A robot wrist has a cast cover over a belt drive on each side, and this gasket keeps metal dust and oil mist out of the joint. Taking the wrist axis as origin, the cover's rim runs from x = −242 to 52 and y = −52 to 52, with a nearly half-round front and 22 mm rear corners; it is 4.5 mm wide, and M4 screws pass through 17 mm bosses at (−48, ±41) and (−231, ±30). The cover comes off whenever a belt is changed, and 100 gaskets are needed a year.

The rim is faced but narrow, and only four screws press it over a length of 294 mm. A soft gasket evens out the pressure between them, so I take 1 mm sheet of nitrile rubber, which withstands oil mist. Tightened to 0.85 mm it is squeezed by 15%.

The band follows the rim at its full 4.5 mm. At each screw it widens to a 17 mm pad with a 4.5 mm hole, so the boss also rests on rubber and the cover is not pulled crooked. All four pads stay inside the outline, so nothing shows or catches.

The shape is flat and 100 a year are few, so the laser cuts it from sheet without a tool. One pattern fits both sides, because the screws lie symmetrically about the long axis.

The model, in build123d:

```python
"""Cover gasket."""

from build123d import *

WRIST_BACK_X = -242
WRIST_R = 52
COVER_WALL = 4.5
GASKET_T = 1
CLEARANCE = {2: 2.4, 3: 3.4, 4: 4.5, 5: 5.5, 6: 6.6, 8: 9, 10: 11, 12: 13.5, 16: 18, 20: 22}


def outline(points, plane=Plane.XY):
    """A sketch through points (x, y), or (x, y, radius) where the corner is rounded."""
    flat = [p[:2] for p in points]
    clockwise = sum(a[0] * b[1] - a[1] * b[0] for a, b in zip(flat, flat[1:] + flat[:1])) < 0
    with BuildSketch(plane) as sketch:
        Polygon(*(flat[::-1] if clockwise else flat), align=None)
        for x, y, radius in (p for p in points if len(p) == 3):
            fillet(sketch.vertices().sort_by_distance((x, y, 0))[0], radius)
    return sketch.sketch


COVER_SCREWS = [(-48, 41), (-231, 30), (-231, -30), (-48, -41)]


def wrist_side(inset=0, back=WRIST_BACK_X):
    """The outline that the wrist housing, its gaskets and its belt covers share."""
    r = WRIST_R - inset
    return [(back + inset, -r, 22 - inset), (r, -r, r - 0.5), (r, r, r - 0.5), (back + inset, r, 22 - inset)]


rim = wrist_side()
inside = wrist_side(COVER_WALL)
screws = COVER_SCREWS
thread = 4
boss_d = 17

with BuildPart() as gasket:
    with BuildSketch():
        add(outline(rim))
        add(outline(inside), mode=Mode.SUBTRACT)
        with Locations(screws):
            Circle(boss_d / 2)
            Circle(CLEARANCE[thread] / 2, mode=Mode.SUBTRACT)
    extrude(amount=GASKET_T)

result = gasket.part
```
